Steel ribs stiffen a plastic screening deck from below. Each rib's end needs a foot that passes its load to the ledge on which the deck's edge lies. Datum: the ledge's top z = 0; x from the deck's middle.

- The rib's web is 2 mm thick and 28 mm deep, hangs from z = 0 down, and ends at x = 231.
- The ledge begins at x = 238. Its edge is rounded to 4 mm, so its top is level from x = 242. The deck's edge is at x = 257.
- The deck is 10 mm thick and rests on the same ledge. A pocket up to 4 mm deep may be cut into its underside.
- Deck and ribs may shift 4 mm sideways, and must not catch on the ledge.
- The deck's edge is clamped down from above, and the foot with it.
- Each rib end loads the foot with 60 N, alternating at 24 Hz.
- Permanent contact with water and compound.
- Needed: 1,200 a year.

The load has to turn from an upright web onto a level ledge, so the shoe is a small angle folded from 3 mm stainless sheet. The rib's end is welded to its upright leg down both sides of the web.

That leg is 28 mm deep, like the web, and 30 mm wide. Its outer face is at x = 234, which leaves the 4 mm of sideways play before it meets the ledge. The ledge's rounded edge then still clears the 3 mm radius inside the bend. Its lower corners are rounded to 6 mm.

The flat leg runs out to the deck's edge at x = 257 and bears on 15 mm of level ledge. It lies in a 3 mm pocket, flush with the deck's underside, so both rest on the ledge and are clamped together.

From the middle of that seat to the upright leg is 17 mm. 60 N bends the 30 x 3 mm section with 1020 N mm, or 23 N/mm², a low stress for a load that alternates all day.

The part in FreeCAD (millimetres):

```python
"""Rib shoe. Welded to a rib's end down both sides of the web. Its flat leg lies in a pocket of the deck, and the knobs clamp it on the ledge."""

import math
import FreeCAD as App
import Part
from FreeCAD import Vector

SHEET = 3  # sheet of the box
LINING = 4
BOX_X = 268
INNER_X = BOX_X - SHEET
LINED_X = INNER_X - LINING
WAIST_X = 245
WAIST_INNER_X = WAIST_X - SHEET
DECK_PLAY = 4  # at each side, for the welded box, its coat and warm water
DECK_WIDTH = 2 * (LINED_X - DECK_PLAY)
DECK_RIB_DEPTH = 28
SHOE_THICK = 3
SHOE_LENGTH = 30
SHOE_CORNER = 6
SHOE_X = WAIST_INNER_X - LINING - DECK_PLAY


def at(x, z):
    """A point of the section, on the shoe's front side."""
    return Vector(x, -SHOE_LENGTH / 2, z)


# The bend's inner radius is the sheet's thickness
bend_x, bend_z = SHOE_X + SHOE_THICK, -SHOE_THICK
inner, outer = SHOE_THICK, 2 * SHOE_THICK
diagonal = math.sqrt(0.5)
end_x = DECK_WIDTH / 2

section = Part.Wire([
    Part.LineSegment(at(SHOE_X, -DECK_RIB_DEPTH), at(SHOE_X - SHOE_THICK, -DECK_RIB_DEPTH)).toShape(),
    Part.LineSegment(at(SHOE_X - SHOE_THICK, -DECK_RIB_DEPTH), at(bend_x - outer, bend_z)).toShape(),
    Part.Arc(
        at(bend_x - outer, bend_z),
        at(bend_x - outer * diagonal, bend_z + outer * diagonal),
        at(bend_x, bend_z + outer),
    ).toShape(),
    Part.LineSegment(at(bend_x, bend_z + outer), at(end_x, SHOE_THICK)).toShape(),
    Part.LineSegment(at(end_x, SHOE_THICK), at(end_x, 0)).toShape(),
    Part.LineSegment(at(end_x, 0), at(bend_x, bend_z + inner)).toShape(),
    Part.Arc(
        at(bend_x, bend_z + inner),
        at(bend_x - inner * diagonal, bend_z + inner * diagonal),
        at(bend_x - inner, bend_z),
    ).toShape(),
    Part.LineSegment(at(bend_x - inner, bend_z), at(SHOE_X, -DECK_RIB_DEPTH)).toShape(),
])
shoe = Part.Face(section).extrude(Vector(0, SHOE_LENGTH, 0))

# The two lower corners of the upright leg
corners = [
    e for e in shoe.Edges
    if abs(e.CenterOfMass.z + DECK_RIB_DEPTH) < 1e-4 and abs(e.Length - SHOE_THICK) < 1e-4
]
shoe = shoe.makeFillet(SHOE_CORNER, corners)

result = shoe
Part.show(result)
```
